The thigh of a leg exoskeleton is set from 330 to 400 mm, hip to knee, in 10 mm steps, and this is its sliding lower half. Heights are from the knee axis: a knee block with a slot 9.1 mm wide and two M6 through-screws at 56 and 70 mm grips it, and two M5 screws 40 mm apart join it to an upper bar, the higher one at 128 mm for the shortest thigh and 198 mm for the longest. A cuff clamp slides over both bars in a channel 22.3 mm wide, and at the shortest setting a step in the upper bar blocks everything above 205 mm. It carries 64 N m in the walking plane and a 50 N sideways push at the sole, 528 mm below the knee. Ten a year.

The slot and the clamp's channel ask for a plain flat bar, 22 × 9 mm. I saw it from 7075-T6 and drill it in a jig.

In the walking plane the bar stands on edge: 64 N m over 717 mm³, with a 5 mm hole in the section, gives 89 MPa. Sideways it is weaker. At the lower joint screw, with the thigh set longest, 50 N × 686 mm = 34 N m over 230 mm³ gives 149 MPa, which is why I take the stronger alloy.

Twelve M5 threads, 10 mm apart from 88 to 198 mm above the knee, serve all eight settings, as the two screws always sit four holes apart. Threads in the bar mean no loose nuts when a therapist changes the length. The top ends at 204 mm, which just clears the upper bar's step. Two 6.4 mm holes at the bottom take the M6 screws.

The part in CadQuery (millimetres):

```python
"""Thigh bar. y runs up from the hip axis, with the thigh set at 390 mm, so the knee axis lies at y = -390."""

import cadquery as cq

THIGH = 390
BRIDGE_W = 30
BRIDGE_Y = 63
BRIDGE_PITCH = 14
BAR_W = 22
BAR_T = 9
BAR_PITCH = 10
BAR_STEPS, BAR_HEAD = range(-1, 11), 16  # two screws set the thigh from 330 to 400
THIGH_LAP = -202
BRIDGE_BOLTS = (BRIDGE_Y - BRIDGE_PITCH / 2, BRIDGE_Y + BRIDGE_PITCH / 2)


def make_thigh_bar():
    bottom = BRIDGE_Y - BRIDGE_W / 2 - THIGH
    top = THIGH_LAP + BAR_HEAD
    return (
        cq.Workplane("XY", origin=(0, bottom, 0))
        .box(BAR_W, top - bottom, BAR_T, centered=(True, False, False))
        .faces(">Z")
        .workplane(origin=(0, 0, 0))
        .pushPoints([(0, THIGH_LAP - k * BAR_PITCH) for k in BAR_STEPS])
        .hole(5)
        .faces(">Z")
        .workplane(origin=(0, 0, 0))
        .pushPoints([(0, y - THIGH) for y in BRIDGE_BOLTS])
        .hole(6.4)
    )


result = make_thigh_bar()
```
